We need a hand knob for the clamping screw of a small bench vise, 20,000 a year. It sits on the screw's plain tail, which is steel, knurled, 9 mm in diameter and 26 mm long, and must never slip on it. Measure from the inner end of the tail. With the screw run right in, that end touches the thread's block. The table's surface is 13 mm below the screw's axis and its front edge lies 1.5 mm past the block. The bench is 33 mm below the axis. The user applies 2 N m by hand, often in gloves, with metal dust about.

Two radii follow from the surroundings: under 13 mm while the knob is over the table, under 33 mm in front of it. So the knob has a hub just under 25 mm across and 14 mm long, then a head 46 mm across that starts 12.5 mm clear of the table's edge. At the head's rim 2 N m is 87 N, and eight lobes with 3 mm scallops give the fingers a hold.

It is polypropylene, moulded straight over the knurled tail. The torque puts 2,000 / 4.5 = 440 N on 735 mm² of tail, 0.6 MPa. A solid head would sink and cool slowly, so it is cored from the hub's side to a 3 mm skin, with 1.5 mm ribs running out to the scallops. The hub is a 2 mm sleeve round the tail and a 2 mm outer wall, joined by four ribs. The closed face is toward the user.

CAD program (FreeCAD, mm):

```python
"""Knob. Moulded round the screw's tail, and cored from the hub's side, with ribs between its lobes."""

import math

import FreeCAD as App
import Part
from FreeCAD import Vector

TAIL_L = 26
TAIL_D = 9
KNOB_D, KNOB_H, KNOB_HUB_D, KNOB_HUB_H, LOBES, SCALLOP_R, SCALLOP = 46, 15, 25, 14, 8, 7, 3
KNOB_WALL, KNOB_HUB_WALL, KNOB_RIB = 3, 2, 1.5
CORNER_R = 0.8


# An outline is a list of arcs, each (centre's distance, centre's angle, radius, start angle, end angle).
# Convex arcs run counterclockwise, hollow ones clockwise; straight lines join those that do not touch.
def outline(arcs, z, inset):
    """The closed wire of an outline at level z, moved inward by inset."""
    edges, here = [], None
    for at, way, r, start, end in arcs:
        r += -inset if end > start else inset
        first, middle, last = [
            Vector(
                at * math.cos(math.radians(way)) + r * math.cos(math.radians(a)),
                at * math.sin(math.radians(way)) + r * math.sin(math.radians(a)),
                z,
            )
            for a in (start, (start + end) / 2, end)
        ]
        if here is not None and here.distanceToPoint(first) > 1e-4:
            edges.append(Part.LineSegment(here, first).toShape())
        edges.append(Part.Arc(first, middle, last).toShape())
        here = last
    return Part.Wire(edges)


def prism(arcs, z, height, draft):
    """A drafted solid that narrows upward from the outline at level z."""
    inset = height * math.tan(math.radians(draft))
    wires = [outline(arcs, z, 0), outline(arcs, z + height, inset)]
    return Part.makeLoft(wires, True, True)


def mirrored(arcs):
    return [(at, -way, r, -end, -start) for at, way, r, start, end in reversed(arcs)]


def turned(arcs, angle):
    return [(at, way + angle, r, start + angle, end + angle) for at, way, r, start, end in arcs]


def angle_between(a, b, opposite):
    """The angle between sides a and b of a triangle."""
    return math.degrees(math.acos((a**2 + b**2 - opposite**2) / (2 * a * b)))


hub_r, deep = KNOB_HUB_D / 2, KNOB_HUB_H + KNOB_H - KNOB_WALL
half = 180 / LOBES

# the rounds between a lobe's tip and its scallops
scallop_at = KNOB_D / 2 + SCALLOP_R - SCALLOP
round_r = KNOB_WALL + 1
round_at = KNOB_D / 2 - round_r
tip = half - angle_between(round_at, scallop_at, SCALLOP_R + round_r)
turn = angle_between(scallop_at, SCALLOP_R + round_r, round_at)

lobe_round = (round_at, tip, round_r, tip, half + turn)
lobe = mirrored([lobe_round]) + [
    (0, 0, KNOB_D / 2, -tip, tip),
    lobe_round,
    (scallop_at, half, SCALLOP_R, half + 180 + turn, half + 180 - turn),
]
head = [arc for i in range(LOBES) for arc in turned(lobe, i * 360 / LOBES)]

# a pocket in a lobe, between two ribs
off_rib = KNOB_RIB / 2 + CORNER_R
inner_r = SCALLOP_R + KNOB_WALL
outer = math.degrees(math.asin(off_rib / (inner_r + CORNER_R)))
inner = math.degrees(math.asin(off_rib / (hub_r + CORNER_R)))
corner_x = scallop_at - math.sqrt((inner_r + CORNER_R) ** 2 - off_rib**2)
corner_at = math.hypot(corner_x, off_rib)
corner_way = half - math.degrees(math.atan2(off_rib, corner_x))
side = [
    (round_at, tip, round_r - KNOB_WALL, tip, half + turn),
    (scallop_at, half, inner_r, half + 180 + turn, half + 180 + outer),
    (corner_at, corner_way, CORNER_R, half + outer, half + 90),
    (hub_r + CORNER_R, half - inner, CORNER_R, half + 90, half + 180 - inner),
]
pocket = (
    [(0, 0, KNOB_D / 2 - KNOB_WALL, -tip, tip)]
    + side
    + [(0, 0, hub_r, half - inner, inner - half)]
    + mirrored(side)
)

# a pocket in the hub, a quarter of the ring round the tail
ring_r, core_r = hub_r - KNOB_HUB_WALL, TAIL_D / 2 + KNOB_HUB_WALL
outer = math.degrees(math.asin(off_rib / (ring_r - CORNER_R)))
inner = math.degrees(math.asin(off_rib / (core_r + CORNER_R)))
side = [
    (ring_r - CORNER_R, 45 - outer, CORNER_R, 45 - outer, 135),
    (core_r + CORNER_R, 45 - inner, CORNER_R, 135, 225 - inner),
]
hub_pocket = (
    [(0, 0, ring_r, outer - 45, 45 - outer)]
    + side
    + [(0, 0, core_r, 45 - inner, inner - 45)]
    + mirrored(side)
)

knob = prism(head, KNOB_HUB_H, KNOB_H, 1)
top = max(knob.Faces, key=lambda face: face.CenterOfMass.z)
knob = knob.makeFillet(1.5, top.Edges)
hub_top_r = (KNOB_HUB_D - 0.2) / 2
hub = Part.makeCone(
    hub_top_r - KNOB_HUB_H * math.tan(math.radians(0.75)), hub_top_r, KNOB_HUB_H
)
knob = knob.fuse(hub)
for i in range(LOBES):
    knob = knob.cut(prism(turned(pocket, i * 360 / LOBES), KNOB_HUB_H, KNOB_H - KNOB_WALL, 0.75))
for i in range(4):
    knob = knob.cut(prism(turned(hub_pocket, 45 + i * 90), 0, deep, 0.5))
knob = knob.cut(Part.makeCylinder(TAIL_D / 2, TAIL_L))

result = knob
Part.show(result)
```
